Behind a robot arm's foot, the station's cables meet the arm's own. We need the walls of the box that encloses this joint; a separate floor and a 2 mm lid complete it. The datum is the middle of the foot's rear edge, at the box's lower edge.

- The foot is 218 mm wide. Its rear edge is flat for 178 mm, between corners cut off by 20 mm, and has four M5 threads at ±36 and ±80 mm, 8 mm up.
- A cable gland, 24 mm round, stands out from the foot on the centreline, 30 mm up.
- An air conduit with an M25 fitting leaves forward past the foot, 113 mm to one side, also 30 mm up.
- The arm turns above, from 92 mm up. The box rides up and down with the lift. At the lowest point the station's fixed top lies 25 mm below the box's lower edge; nothing may narrow that gap, or it could crush a finger.
- The lid is fastened from both sides.

Cables tug at the box with each move. We make 100 a year.

One strip of S235, bent to a U, forms the front and both sides. The rear stays open for access, and the lid closes it.

The sheet is 4 mm thick. That is enough for M4 threads in the side walls, so the lid needs no nuts, and it makes the front wall stiff enough to carry the box from the foot alone.

The U is 286 mm wide, because the conduit's fitting lies outside the foot's 109 mm half width and needs room for its nut. The sides reach back 105 mm. The walls are 47 mm high, which leaves 45 mm for the lid and a gap below the turning arm.

Four 5.5 mm holes meet the foot's threads. Two holes of 25.5 mm lie 30 mm up: one takes the conduit's fitting, and the foot's gland passes through the other. The floor is welded between the walls.

CAD program (CadQuery, mm):

```python
"""Cable box."""

import cadquery as cq

SHEET, BEND_R = 2, 2
CAB_TOP = 1285
CONDUIT_M = 25
MAST_TOP_T = 10
MAST_Z1 = CAB_TOP - SHEET - MAST_TOP_T
COLUMN = 220
FINGER_ROOM = 25
ARM_FOOT = COLUMN - 2
CONDUIT_Z = 1338
BOX_L, BOX_W, BOX_Z0, BOX_Z1, BOX_T, BOX_SCREWS, BOX_SCREW_Z, BOX_FITTING_Y = 111, 290, MAST_Z1 + MAST_TOP_T + FINGER_ROOM, 1359, 4, (157, 200), 1326, -113
BOX_FIX_Y = (-80, -36, 36, 80)
BOX_FIX_Z = 1316
CLEAR = {3: 3.4, 4: 4.5, 5: 5.5, 6: 6.6, 8: 9, 10: 11, 12: 13.5, 14: 15.5}


def drill(plane, places, d):
    return cq.Workplane(plane).pushPoints(places).circle(d / 2)


def block(length, width, height, r):
    """A block from x = 0, with its two upright edges there rounded."""
    return (
        cq.Workplane("XY")
        .box(length, width, height, centered=(False, True, False))
        .edges("|Z and <X")
        .fillet(r)
    )


BOX_H = BOX_Z1 - BOX_Z0

length, width, height = BOX_L - 6, BOX_W - 2 * SHEET, BOX_H - SHEET - BEND_R
inside = block(length, width - 2 * BOX_T, height, BOX_T).translate((BOX_T, 0, 0))

fixings = [(at, BOX_FIX_Z - BOX_Z0) for at in BOX_FIX_Y]
conduits = [(at, CONDUIT_Z - BOX_Z0) for at in (0, BOX_FITTING_Y)]
box_screws = [(x - ARM_FOOT / 2, BOX_SCREW_Z - BOX_Z0) for x in BOX_SCREWS]

box = (
    block(length, width, height, 2 * BOX_T)
    .cut(inside)
    .cut(drill("YZ", fixings, CLEAR[5]).extrude(BOX_T))
    .cut(drill("YZ", conduits, CONDUIT_M + 0.5).extrude(BOX_T))
    .cut(drill("XZ", box_screws, 4).extrude(BOX_W / 2, both=True))
)

result = box
```
